A spectrophotometer selects its wavelength by turning a diffraction grating through 46 degrees. This part is the upright axle under the grating's arm. Heights are from the bench top.

- Two ball bearings, 8 mm bore and 5 mm wide, sit at 2 to 7 mm and 21 to 26 mm. Their inner rings measure 10.6 mm outside; the outer rings begin at 11 mm.
- The fixed bearing housing ends at 26 mm.
- The arm is 8 mm thick with an 8 mm bore. Its underside runs at 28 mm, and an M3 set screw in it, at 32 mm, must hold its angle.
- The grating's lower edge passes over the axis at 40 mm.
- Below the bearings, a 14 mm hole leads through the bench.
- A spring pulls sideways on the arm with up to 9 N, 40 mm up.
- The axle must not lift out of its bearings.
- Room at 15 to 35 °C; 1,200 a year.

Everything on this axle is round except the seat for one set screw, so it is turned from 11 mm bar in 303 stainless steel, which cuts freely and needs no coating on its bearing seats.

The bearings set the diameter. At the upper one the spring bends the axle with 9 N x 16.5 mm, which over 50 mm³ is 3 MPa. The seats are 7.98 mm, leaving 0.02 mm for retaining compound.

A collar 10.4 mm across and 2 mm high rests on the upper bearing's inner ring without touching the outer one. It also carries the arm 2 mm clear of the housing. Below the lower bearing, a groove 6 mm across takes a spring clip, so the axle cannot lift out.

A flat 3.5 mm from the axis gives the set screw a seat that fixes the arm's angle. The top ends 0.5 mm below the arm's upper face, clear of the grating.

The part in FreeCAD (millimetres):

```python
"""Spindle."""

import FreeCAD as App
import Part
from FreeCAD import Vector

ARM_Z = 28
ARM_T = 8
CLIP_Z = 1
HOUSING_H = 26

top = ARM_Z + ARM_T - 0.5
spindle = Part.makeCone(3.5, 3.99, 0.5, Vector(0, 0, -1)).multiFuse([
    Part.makeCylinder(3.99, top, Vector(0, 0, -0.5)),
    Part.makeCylinder(5.2, ARM_Z - HOUSING_H, Vector(0, 0, HOUSING_H)),
    Part.makeCone(3.99, 3.5, 0.5, Vector(0, 0, top - 0.5)),
]).removeSplitter()

# groove for a DIN 6799 clip
groove = Part.makeCylinder(9 / 2, 0.75, Vector(0, 0, CLIP_Z))
groove = groove.cut(Part.makeCylinder(6 / 2, 0.75, Vector(0, 0, CLIP_Z)))
spindle = spindle.cut(groove)

flat = Part.makeBox(1.5, 8, top - (ARM_Z + 1), Vector(3.5, -4, ARM_Z + 1))
spindle = spindle.cut(flat)

result = spindle
Part.show(result)
```
